Each wrist seam of our robot arm has an open gap with screw heads in it. A slit plastic ring, Ø75.04 outside and 3.7 mm wide, lies over the gap. We need a cover that holds this ring shut and keeps out dust and splashes.

The seam lies between two shoulders 4.0 mm apart, one on the Ø77 housing and one on the Ø76 flange. At the fourth seam a Ø75 tube takes the housing's place, and offers no shoulder. The cover may stand out of the housing by 0.5 mm at most. At three of the four seams one side turns at up to 180°/s. To reach the screws, a technician pulls the cover aside over the Ø76 flange, without tools, and puts the same one back. Oil and grease may touch it.

8,000 a year.

A plain endless band in NBR does this: it is elastic, it bears oil and grease, and it can be used again. It is moulded, since a joined strip would have a weak spot where it is stretched.

The bore is Ø72.5, 2.5 mm under the slit ring. A moulded bore of this size scatters by about ±0.5 mm, so at only 0.5 mm under the ring some bands would lie loose and not hold it shut. The band stretches by 75.04 / 72.5 − 1 = 3.5 % on the ring, and by 2.8 % with the widest bore, which still doesn't press the ring hard onto the turning seam. To slide over the Ø76 flange, it stretches by 76 / 72.5 − 1 = 4.8 %, easy by hand.

The band is 6 mm wide. If it were as wide as the ring beneath, 3.7 mm, it would leave an open slit of 0.3 mm all round, which the ring doesn't close, and let in dust and splashes. Stretched, it is still some 5.9 mm wide, and laps 1.9 mm onto the flange's 3 mm edge. It turns with the flange, while the plastic ring slides on the housing.

Its other edge is set against the housing's shoulder, which keeps it from wandering off the flange. The two rub lightly, at 0.12 m/s at most, which is slow for NBR. At the fourth seam the band is set to lap nearly 1 mm onto both flange and tube. On the side of the Ø75 tube only its stretch holds it.

It is moulded 0.7 mm thick, and so Ø73.9 outside. The flange lies 0.5 mm lower than the housing, so on it the band stands out by 0.7 − 0.5 = 0.2 mm. It also lies aslant, as the ring is (76 − 75.04) / 2 = 0.48 mm lower than the flange. Over the 4.0 mm between the shoulders, that tips its free edge up by 1.9 × 0.48 / 4.0 = 0.2 mm more. Together that is 0.4 mm, within the 0.5 mm allowed; a band 0.9 mm thick would stand out by 0.6 mm.

The model, in build123d:

```python
"""Small flat ring."""

from types import SimpleNamespace as Sizes
from build123d import *

WRIST_STEP = 94.65
SMALL = Sizes(
    name="Small", r=38.5, wall=3, port_r=37.5, out=48, port=WRIST_STEP - 48, mouth=41, cut=28, blend_top=41,
    rim=3, bolt=3, bolt_length=10, bolt_r=33, bolt_places=10, keyhole=6.8, twist=14, spigot_r=29, align_length=10,
    cap_top=62.5, cap_tilt=5, cap_crown=1.5, cap_edge=10, cap_wall=2, cap_screw_r=31, cap_screws={60: 25, 300: 25, 180: 40},
    gear_size=14, gear_r=35, seat=-22.5, brim=2, race=13, race_r=27, flex_r=18.1, ring_r=25, ring=6,
    gear_screw_r=32, gear_screws=8, gear_screw_length=25, ring_screw_r=22, ring_screws=8, ring_screw_length=16, ring_screw_z=-49.5,
    floor=-13.5, port_end=21, plate_r=28, plate=3, stator_r=25, stack=15, stack_top=2, turns=4, rotor_r=14, slots=12, poles=10, cup_wall=3.5,
    bearing="6803", journal_r=8.5, bearing_r=13, bearing_width=5, body_r=9.75, nose_r=7.5, cam_seat_r=7.75, flats=15.1, press=0.012,
    tube_r=6, tube_bearing="6701", tube_bearing_r=9,
    wave_r=12.85, wave_strip=0.25, seal_width=3, motor_seal_r=11.5, output_seal_r=10.5, brim_seal_r=29.5, spline_seal_r=19.5,
    spring=Sizes(outer=27.7, inner=17.3, strip=0.5, free=1, fitted=0.8, newtons=76), nut_thread=26,
    pin_r=21, pin_angle=150, post_r=24, lead_r=20.5, lead_angle=250, lead_hole=5.5, lead_notch=(7.5, 9), board_r=34, eye_r=30.5,
    plugs={"axis power": (8.5, 16.5, 270), "axis bus": (15.5, 6, 0), "port power": (20.5, 14.5, 270), "port bus": (24, -5.5, 0), "motor": (-1, -24, 90)},  # x, y, angle
)
NOSE_STEP = 1.8
SLIDE_RING = 0.8
SEAM_GAP = 0.3
BAND_STRETCH = 1.27  # on the radius: well over the scatter of a moulded bore
BAND_LAP = 2  # onto the flange's edge, to close the seam
BAND_WALL = 0.7
SLIP = 0.02


def half_section(corners):
    """Corners (r, z), (r, z, chamfer) or (r, z, radius, "round") as a sketch to revolve about z."""
    with BuildSketch(Plane.XZ) as sketch:
        Polygon(*[c[:2] for c in corners], align=None)
        for r, z, *edge in corners:
            if edge:
                (fillet if edge[1:] else chamfer)(sketch.vertices().sort_by_distance((r, z, 0))[0], edge[0])
    return sketch.sketch


def turned(corners):
    with BuildPart() as part:
        revolve(half_section(corners), Axis.Z)
    return part.part


def ring(inner_r, outer_r, z0, z1):
    return turned([(inner_r, z0), (outer_r, z0), (outer_r, z1), (inner_r, z1)])


def slide_ring_profile(s):
    inner_r, width = s.r - NOSE_STEP + SLIP, s.out - s.rim - s.mouth - SEAM_GAP
    return [(inner_r, -width), (inner_r + SLIDE_RING, -width), (inner_r + SLIDE_RING, 0), (inner_r, 0, 0.3)]


s = SMALL

(_, z), (seat_r, _) = slide_ring_profile(s)[:2]

bore_r = seat_r - BAND_STRETCH  # as moulded

result = ring(bore_r, bore_r + BAND_WALL, z - SEAM_GAP - BAND_LAP, 0)
```
